In a small rotary gripper, one part must hold two motors in mesh with two upright gear shafts and carry those shafts' upper bearings. From a seat face at z = 0, the shafts stand at (0, 0) and (−10.6, −10.6) with 3 × 7 × 3 bearings from z = 5 and 4.85 up, already pressed on the shafts, and 17.2 mm wheels turning below them up to z = 2 and 4.5; the motors come from above at (10.5, 0) and (−11.5, −0.1), each with a 6 mm pilot, two M1.6 threads on an 11 mm circle, and a 5 mm pinion on a shaft 8.8 long. The seat face is open inside a 34 mm circle round (0, 0), where other parts turn up to z = −0.8; it offers M2 threads at (−15.6, 12.3), (12.3, 15.6) and (15.6, −12.3) and 2 mm dowels, 2 high, at (−12.3, 15.6) and (12.3, −15.6), all inside a 40 mm square cavity of corner radius 9.4; in a blow against a stop, a pinion's tooth force reaches an estimated 17 N, and 400 are made a year.

Centre distance decides this part: each pinion must stand 10.5 mm from its shaft. I mill the plate from aluminium 6061 and bore bearing seats and motor pilots from below in one clamping.

The plate is 3.5 mm thick, enough for a 3 mm bearing under a 0.5 mm lip. The seats are 7.01, so the plate slides over the bearings by hand. The 6 mm pilot holes also let the 5 mm pinions through, so each motor goes in with its pinion on.

Three pads, 10 × 5 and 5 high, stand on the seat face. The fourth corner stays open, because the outer shaft's wheel turns there. Each pad takes a screw, and two opposite ones also take the dowels in 2.02 holes. The motor screws' heads are sunk 1.8 into the underside, clear of the wheels. The outline is 39.4 mm square, 0.3 clear of the cavity all round.

CAD program (build123d, mm):

```python
"""Motor plate. z = 0 is the plate's underside, 5 above the seat face on which its pads stand."""

import math
from build123d import *

LEAD = 0.3  # lead-in chamfers
CLEAR = {1.6: 1.8, 2: 2.2, 2.5: 2.7, 3: 3.2, 4: 4.3}  # ISO 273 fine, but medium for M1.6
COUNTERBORE = {1.6: 3.3, 2: 4.1, 2.5: 5, 3: 6}
DOWEL_SLIDE = 2.02
TOP = 125.5  # the gripper's height; the levels below are worked out from it
HOUSING_H = 48
SEAM = TOP - HOUSING_H
ROOM = 40
ROOM_R = 9.4
SPIGOT_H = 1
SMALL_W = 3
SMALL_SHOULDER = 5.5
SMALL_SLIDE = 7.01
MOTOR_PILOT = 6
MOTOR_PCD = 11
MOTOR_TURNS = (120, 60)  # the line of each motor's screws, in degrees from +x, so that they miss the bearing seats
DECK_Z, DECK_T, DECK_GAP = TOP - 42, 3.5, 0.3
PAD_R, PAD_ANGLES, PAD_L, PAD_W, PAD_PITCH = 19.7, (135, 45, 315), 10, 5, 4.6
DECK_SINK = 2.2
MOTOR_SINK = 1.8
DECK_FOOT = SEAM + SPIGOT_H
MODULE = 0.3
MOTOR_GEAR, FIRST_GEAR = (14, 0.3), (56, -0.3)  # first stage of both axes
COUNTER_GEAR, SPINDLE_GEAR = (20, 0), (80, 0)  # second stage of the swivel
COUNTER_ANGLE = 225
SWIVEL_MOTOR_ANGLE = 95
GRIP_MOTOR_ANGLE = 0
UP = (Align.CENTER, Align.CENTER, Align.MIN)
DOWN = (Align.CENTER, Align.CENTER, Align.MAX)


def polar(radius, angle, about=(0, 0)):
    return about[0] + radius * math.cos(math.radians(angle)), about[1] + radius * math.sin(math.radians(angle))


def centres(gear, mate):
    return MODULE * (gear[0] + mate[0]) / 2


COUNTER_AT = polar(centres(COUNTER_GEAR, SPINDLE_GEAR), COUNTER_ANGLE)
SWIVEL_MOTOR_AT = polar(centres(MOTOR_GEAR, FIRST_GEAR), SWIVEL_MOTOR_ANGLE, COUNTER_AT)
GRIP_MOTOR_AT = polar(centres(MOTOR_GEAR, FIRST_GEAR), GRIP_MOTOR_ANGLE)
MOTORS_AT = (GRIP_MOTOR_AT, SWIVEL_MOTOR_AT)
MOTOR_SCREWS = [polar(side * MOTOR_PCD / 2, turn, place) for place, turn in zip(MOTORS_AT, MOTOR_TURNS) for side in (1, -1)]
DECK_SCREWS = [polar(PAD_PITCH / 2, angle + 90, polar(PAD_R, angle)) for angle in PAD_ANGLES]
DECK_DOWELS = [polar(PAD_PITCH / 2, angle - 90, polar(PAD_R, angle)) for angle in PAD_ANGLES[::2]]


def counterbored(d, sink, depth):
    """The way for a cap screw down from the origin."""
    with BuildPart() as hole:
        Cylinder(COUNTERBORE[d] / 2, sink, align=DOWN)
        Cylinder(CLEAR[d] / 2, depth, align=DOWN)
    return hole.part


def lead_in(d, lead=LEAD):
    """The chamfer at the mouth of a bore that goes down from the origin."""
    with BuildPart() as cone:
        Cone(d / 2, d / 2 + lead, lead, align=DOWN)
    return cone.part


def below(x, y, z):
    return Location((x, y, z), (180, 0, 0))


pad = DECK_Z - DECK_FOOT
with BuildPart() as plate:
    with BuildSketch():
        RectangleRounded(ROOM - 2 * DECK_GAP, ROOM - 2 * DECK_GAP, ROOM_R - DECK_GAP)
    extrude(amount=DECK_T)
    with BuildSketch():
        with Locations(*[Location(polar(PAD_R, angle), angle + 90) for angle in PAD_ANGLES]):
            SlotOverall(PAD_L, PAD_W)
    extrude(amount=-pad)
    with Locations(below(0, 0, 0), below(*COUNTER_AT, 0)):
        Cylinder(SMALL_SLIDE / 2, SMALL_W, align=DOWN, mode=Mode.SUBTRACT)
        Cylinder(SMALL_SHOULDER / 2, DECK_T, align=DOWN, mode=Mode.SUBTRACT)
        add(lead_in(SMALL_SLIDE), mode=Mode.SUBTRACT)
    with Locations(*MOTORS_AT):
        Cylinder(MOTOR_PILOT / 2, DECK_T, align=UP, mode=Mode.SUBTRACT)
    with Locations(*[(x, y, DECK_T) for x, y in MOTORS_AT]):
        add(lead_in(MOTOR_PILOT), mode=Mode.SUBTRACT)
    with Locations(*[below(x, y, 0) for x, y in MOTOR_SCREWS]):
        add(counterbored(1.6, MOTOR_SINK, DECK_T), mode=Mode.SUBTRACT)
    with Locations(*[(x, y, DECK_T) for x, y in DECK_SCREWS]):
        add(counterbored(2, DECK_SINK, DECK_T + pad), mode=Mode.SUBTRACT)
    with Locations(*[below(x, y, -pad) for x, y in DECK_DOWELS]):
        Cylinder(DOWEL_SLIDE / 2, DECK_T + pad, align=DOWN, mode=Mode.SUBTRACT)
        add(lead_in(DOWEL_SLIDE), mode=Mode.SUBTRACT)

result = plate.part
```
